- One of five legs of a rolling lamp stand. It carries a castor at its outer end.
- Datum: x = 0 at the inner end, which butts against the hub; z = 0 at the underside, 63 mm above the floor.
- A steel bar from the hub, 16 wide and 35 high, reaches in to x = 129 and holds the leg. It has M5 threads facing down at x = 14 and 85.
- The castor stem, 11 mm across, enters from below at x = 212.5, in a plastic end plug. A 3.5 mm screw from below holds the plug at x = 198.
- Load: 105 N upward at the castor's wheels when the lamp is about to tip over this leg. They can stand 18 mm farther out than the stem.
- The leg must pass under a couch 125 mm off the floor, so it has 62 mm of height at most.
- It gets kicked, and wiped with cleaning fluid.
- 100,000 a year.

The leg must enclose the bar, take the plug and stay low. I use aluminium tube, 22 wide and 46 high with a 2 mm wall, sawn to 217 mm and powder coated. The bore is 18 mm wide, which leaves 1 mm on each side of the bar.

The castor bends the leg most at the bar's end: 105 N x 101.5 mm = 10.7 Nm. That is only a few MPa in this section, so the wall has plenty in hand for kicks.

The bottom is flat, to sit against the bar. The top is round and leaves no ledge for dirt. All four holes go through the bottom wall only, so none shows from above: 5.5 mm for the M5 screws, 4 mm for the plug's screw and 11.5 mm for the castor stem, which breaks out at the leg's end. Both ends are square cuts, so the leg needs only sawing and drilling from one side.

The model, in FreeCAD:

```python
"""Leg."""

import FreeCAD as App
import Part
from FreeCAD import Vector

LEG_W = 22
LEG_H = 46
LEG_WALL = 2
LEG_L = 217
LEG_SCREWS = (14, 85)
STEM_D = 11
STEM_IN = 4.5
PLUG_SCREW = 19


def leg_bar(inset=0, r=1):
    half = LEG_W / 2 - inset
    bar = Part.makeBox(LEG_L, 2 * half, LEG_H - 2 * inset, Vector(0, -half, inset))
    long_edges = [e for e in bar.Edges if e.Length > LEG_L - 1]
    bottom = [e for e in long_edges if e.CenterOfMass.z < LEG_H / 2]
    bar = bar.makeFillet(r, bottom)
    long_edges = [e for e in bar.Edges if e.Length > LEG_L - 1]
    top = [e for e in long_edges if e.CenterOfMass.z > LEG_H / 2]
    return bar.makeFillet(half - 0.3, top)


LEG_HOLES = [*[(x, 5.5) for x in LEG_SCREWS], (LEG_L - PLUG_SCREW, 4), (LEG_L - STEM_IN, STEM_D + 0.5)]

leg = leg_bar().cut(leg_bar(LEG_WALL))
for x, d in LEG_HOLES:
    leg = leg.cut(Part.makeCylinder(d / 2, 4 * LEG_WALL, Vector(x, 0, -2 * LEG_WALL)))

result = leg
Part.show(result)
```
